- Duty: raise 36 m³/h of clean water, up to 70 °C, by 22 m at 2,900 rpm. It turns clockwise seen from the motor. With the outlet valve fully open it may take no more than 4 kW.
- Datum: shaft axis and the volute's middle plane.
- Shaft: 20 mm seat from 5 mm ahead to a 25 mm shoulder 22 mm behind. The 6 × 6 × 20 mm key is centred 9 mm behind; a 30 mm washer and M12 nut clamp from the front.
- Seal: its spring, 38 mm across, bears on the rear of the hub with 80 N.
- Casing: a 68 mm bore, 36 to 22 mm ahead, surrounds the inlet neck. At the rim there is room from 12.5 mm ahead to 12 mm behind. The part must come out rearward through 164 mm.
- Loads: 13 N·m, and 700 N toward the inlet.
- 5,000 a year.

Head at a fixed speed sets the diameter. At 160 mm the rim runs at π × 0.16 × 2,900/60 = 24 m/s, and 22 m is then 0.37 of u²/g = 60 m, which leaves a share for slip and losses. It also passes the 164 mm bore.

- **Process:** sand-cast iron. One core forms the closed channels and stays open all round the rim, so the sand comes out. Neck and hub are turned, the keyway is broached and the part is balanced.
- **Vanes:** six, 4 mm thick, curved backward to 26° at the rim. Their head falls as flow rises, which restrains the power with the valve open; that is still to be tested.
- **Channels:** 8 mm wide at the rim, between 4 mm shrouds.
- **Neck:** 67.5 mm, so 0.25 mm of clearance limits leakage back to the inlet.
- **Hub:** 42 mm across, enough to carry the seal's spring. The key presses on it with 1,300/(2.5 × 14) = 37 N/mm².

CAD program (CadQuery, mm):

```python
"""Impeller."""

from math import cos, radians, sin, tan
import cadquery as cq

LEAD = 2
LEAD_SLOPE = tan(radians(20))
NECK_BORE = 68
IMPELLER_R, EYE_R, EYE_AT, TIP_WIDTH, SHROUD, VANES, NECK_PLAY, COLLAR_AT = 80, 28, -34, 8, 4, 6, 0.5, -19
VANE_MIDDLE, VANE_WRAP = (56, 62), 100  # radius and angle, and the angle of the tip; the vanes leave the rim at 26 degrees, for 22 m at 36 m3/h
HUB_FROM = -6
HUB_TO = 22
HUB_R = 21
NOSE_R = 17
HUB_BORE = 20
KEY_W = 6
KEY_IN_HUB = 2.8


def polar(r, angle):
    return r * cos(radians(angle)), r * sin(radians(angle))


def outline(corners):
    """A closed sketch through corners (a, b) or (a, b, radius)."""
    points = [c[:2] for c in corners]
    sketch = cq.Sketch().polygon(points + points[:1])
    for a, b, radius in (c for c in corners if len(c) == 3):
        sketch = sketch.reset().vertices(cq.selectors.NearestToPointSelector((a, b, 0))).fillet(radius)
    return sketch.reset()


def turned(corners):
    """The outline (radius, height) revolved about Z."""
    return cq.Workplane("XZ").placeSketch(outline(corners)).revolve(360, (0, 0, 0), (0, 1, 0))


def impeller_body():
    """The impeller's outside."""
    neck, face = (NECK_BORE - NECK_PLAY) / 2, TIP_WIDTH / 2 + SHROUD
    return turned([(0, EYE_AT), (neck - LEAD * LEAD_SLOPE, EYE_AT), (neck, EYE_AT + LEAD), (neck, COLLAR_AT), (36.2, COLLAR_AT), (36.5, -15.5, 3),
                   (IMPELLER_R, -face), (IMPELLER_R, face), (HUB_R + 0.5, face + 2, 4), (HUB_R, HUB_TO), (0, HUB_TO)])


def impeller_passages():
    """The eye and the channels between the backward-curved vanes."""
    rim, half = IMPELLER_R + 5, TIP_WIDTH / 2
    room = turned([(0, EYE_AT), (EYE_R, EYE_AT), (EYE_R, -12, 7), (IMPELLER_R - 2, -half), (rim, -half), (rim, half),
                   (NOSE_R + 0.5, half, 7), (NOSE_R, HUB_FROM), (0, HUB_FROM)])
    vane = (
        cq.Workplane("XY")
        .moveTo(*polar(EYE_R + 4, 0))
        .threePointArc(polar(*VANE_MIDDLE), polar(IMPELLER_R + 2, VANE_WRAP))
        .offset2D(SHROUD / 2)
        .extrude(20, both=True)
    )
    for i in range(VANES):
        room = room.cut(vane.rotate((0, 0, 0), (0, 0, 1), i * 360 / VANES))
    return room


keyway = cq.Workplane("XY", origin=(0, 0, HUB_FROM)).box(
    HUB_BORE / 2 + KEY_IN_HUB, KEY_W, HUB_TO - HUB_FROM, centered=(False, True, False)
)

result = (
    impeller_body()
    .cut(impeller_passages())
    .faces(">Z")
    .workplane(origin=(0, 0, 0))
    .hole(HUB_BORE)
    .cut(keyway)
)
```
